- The push rod of an electric cylinder: it carries 25 kN either way from the piston to the rod end.
- Datum: its end in the piston; the rod end's flange seats at 965 mm.
- Piston: M56 x 2 female thread, 23 mm long, then a 60 mm pilot bore 7 mm deep.
- Rod end: a plug with a 51.95 mm pilot, 6 mm long, then a relief and an M50 x 2 thread, 60 mm in all.
- Inside, a 40 mm screw turns, and its 45.7 mm tip sleeve, fluted to let air pass, slides between 53 and 803 mm. The space beyond it must breathe into the barrel.
- Outside, a 60 mm bronze bush covers parts between 49 and 814 mm over the full travel; a wiper reaches 821 mm.
- Both threads are tightened to 250 N m, so a spanner must hold the rod.
- Bellows cover it, but grit may get in. 300 a year.

The screw needs the inside, so the rod is precision C45 tube, 60 mm outside with a 46 mm bore. The tube is ordered at 60.5 mm outside, since drawn tube varies by some 0.25 mm and must still clean up when ground. It is turned and threaded at both ends, ground and hard-chromed; the finished 59.92 mm leaves 0.08 mm of play in the bush, and the chrome resists grit.

The piston end has 18 mm of M56 x 2 and a 4 mm relief up to a shoulder. The thread's relief is the weakest section, 53 mm over a 46 mm bore: 25 kN / 544 mm² = 46 MPa. The front end has a 52 mm pilot bore and an M50 x 2 socket, 69 mm deep.

Two 6 mm vents lie 33 mm from the piston end, so they never reach the bush. Spanner flats, 55 mm across, lie between 866 and 886 mm, and their run-outs end at 859 and 893 mm, beyond the wiper's reach and short of the socket, where the wall is still 4.5 mm. Their round run-outs let the wiper slip over when it is fitted.

The model, in FreeCAD:

```python
"""Rod."""

import math
import FreeCAD as App
import Part
from FreeCAD import Vector

ROD_SIZE = 60
LEAD_IN = 0.5
CHAMFER = 1
PISTON_THREAD_L = 23
PISTON_PILOT_L = 7
ROD_PLAY, ROD_CHROME, ROD_BORE, ROD_L = 0.08, 0.02, 46, 965
ROD_D = ROD_SIZE - ROD_PLAY - 2 * ROD_CHROME  # as ground, before the chrome
ROD_PITCH, ROD_REAR_M, ROD_FRONT_M = 2, 56, 50
ROD_THREAD_L = PISTON_THREAD_L - 1  # short for its diameter, but over twice as strong as the wall at its relief
RELIEF_L, RELIEF_DEPTH = 4, 1.5
END_PILOT_D = 52
END_PILOT_L = 6
END_PLUG_L = END_PILOT_L + RELIEF_L + ROD_FRONT_M
ROD_MOUTH_L, ROD_SOCKET_THREAD, ROD_SOCKET_L = END_PILOT_L + 1, END_PLUG_L + 3, END_PLUG_L + 9
ROD_FLATS, ROD_FLATS_L, ROD_FLATS_R = 55, 20, 10  # both threads are tightened to 250 N m against these; they never reach the wiper
ROD_FLATS_Z = ROD_L - ROD_SOCKET_L - ROD_FLATS_R - ROD_FLATS_L / 2
ROD_VENT_D = 6  # two holes let the rod breathe into the barrel; they never reach the bush
ROD_VENT_Z = ROD_THREAD_L + PISTON_PILOT_L + ROD_VENT_D / 2 + 1


def chamfered(*corners):
    """A half section as (radius, z) points; a third number chamfers that corner."""
    points = []
    for k, (r, z, *size) in enumerate(corners):
        for other in (corners[k - 1], corners[(k + 1) % len(corners)]) if size else ():
            share = size[0] / math.dist((r, z), other[:2])
            points.append((r + (other[0] - r) * share, z + (other[1] - z) * share))
        if not size:
            points.append((r, z))
    return points


def half_section(points):
    corners = [Vector(r, 0, z) for r, z in points]
    return Part.Face(Part.makePolygon(corners + corners[:1]))


def threaded_end(major, shoulder, length):
    """Corners of a male thread that starts at a shoulder, with its relief, and runs toward z = 0."""
    r, root = major / 2, major / 2 - RELIEF_DEPTH
    return [(root, shoulder), (root, shoulder - RELIEF_L), (r, shoulder - RELIEF_L), (r, shoulder - length, RELIEF_DEPTH)]


def rod_section():
    outside, bore, socket = ROD_D / 2, ROD_BORE / 2, ROD_FRONT_M / 2
    core, mouth = socket - ROD_PITCH / 2, END_PILOT_D / 2
    return chamfered((bore, 0, CHAMFER), *reversed(threaded_end(ROD_REAR_M, ROD_THREAD_L, ROD_THREAD_L)), (outside, ROD_THREAD_L, LEAD_IN), (outside, ROD_L, CHAMFER),
                     (mouth, ROD_L, LEAD_IN), (mouth, ROD_L - ROD_MOUTH_L), (socket, ROD_L - ROD_MOUTH_L),
                     (socket, ROD_L - ROD_SOCKET_THREAD), (core, ROD_L - ROD_SOCKET_THREAD), (core, ROD_L - ROD_SOCKET_L), (bore, ROD_L - ROD_SOCKET_L))


def flat_cutter(side):
    """A slot along the rod, cut right across it in y."""
    x, y, r = side * (ROD_FLATS / 2 + ROD_FLATS_R), -ROD_SIZE / 2, ROD_FLATS_R
    low, high = ROD_FLATS_Z - ROD_FLATS_L / 2, ROD_FLATS_Z + ROD_FLATS_L / 2
    a, b = Vector(x - r, y, low), Vector(x - r, y, high)
    c, d = Vector(x + r, y, high), Vector(x + r, y, low)
    outline = Part.Wire([
        Part.LineSegment(a, b).toShape(),
        Part.Arc(b, Vector(x, y, high + r), c).toShape(),
        Part.LineSegment(c, d).toShape(),
        Part.Arc(d, Vector(x, y, low - r), a).toShape(),
    ])
    return Part.Face(outline).extrude(Vector(0, ROD_SIZE, 0))


rod = half_section(rod_section()).revolve(Vector(0, 0, 0), Vector(0, 0, 1), 360)
for side in (1, -1):
    rod = rod.cut(flat_cutter(side))  # round run-outs let the wiper pass when it is fitted
rod = rod.cut(Part.makeCylinder(ROD_VENT_D / 2, ROD_SIZE, Vector(0, ROD_SIZE / 2, ROD_VENT_Z), Vector(0, -1, 0)))

result = rod
Part.show(result)
```
